- One of four feet that join a camera gimbal's rubber dampers to a drone's deck.
- Datum: midway between the foot's two dampers, on the deck; x points away from the aircraft's centre.
- Dampers: 12 mm across, 10 mm high, at y = ±11. Their lower ends are tapped M3, 4.2 mm deep, and are fixed from underneath.
- The deck is flat and closed below the dampers. It takes M3 screws at x = −18 and x = 22, with nuts below.
- Gimbal and camera weigh about 3.3 kg: 24 N on each foot at 3 g, up or down.
- The gimbal has to come off without disturbing the deck.
- Outdoors, dry.
- 800 a year.

The dampers are screwed from below, but the deck closes that side. So the foot is a separate plate: it gets its dampers first, and two screws from above then fix it to the deck.

The damper screws must lie flush, which sets the thickness. A countersink 6.8 mm across goes 1.7 mm deep; in 3 mm of laminate that leaves 1.3 mm under the head, where 2 mm would leave only 0.3. An M3 x 6 screw then reaches 3 mm into the damper.

The outline is a kite with 5 mm corners, drawn round the four screws. It supports each damper's whole base and spends little material elsewhere.

At 24 N the stress is low, and phenolic laminate is light enough. It is routed from sheet, and the countersinks follow in a jig.

The model, in CadQuery:

```python
"""Gimbal foot. Origin: between its two dampers."""

import cadquery as cq

CLEAR = {2: 2.4, 3: 3.4, 4: 4.5}
COUNTERSINK = 6.8
SHEET_T = 3
DAMPER_R = 106
DAMPER_Y = 11
FOOT_SCREW_R = (88, 128)
SIDES = (-1, 1)


screws = [(r - DAMPER_R, 0) for r in FOOT_SCREW_R]
foot = (
    cq.Workplane("XY")
    .polyline([(screws[0][0] - 8, 0), (0, -DAMPER_Y - 10), (screws[1][0] + 9, 0), (0, DAMPER_Y + 10)])
    .close()
    .extrude(SHEET_T)
    .edges("|Z")
    .fillet(5)
)
foot = foot.faces(">Z").workplane(origin=(0, 0, 0)).pushPoints(screws).hole(CLEAR[3])
foot = (
    foot.faces("<Z")
    .workplane(origin=(0, 0, 0))
    .pushPoints([(0, s * DAMPER_Y) for s in SIDES])
    .cskHole(CLEAR[3], COUNTERSINK, 90)  # countersunk for ISO 10642
)

result = foot
```
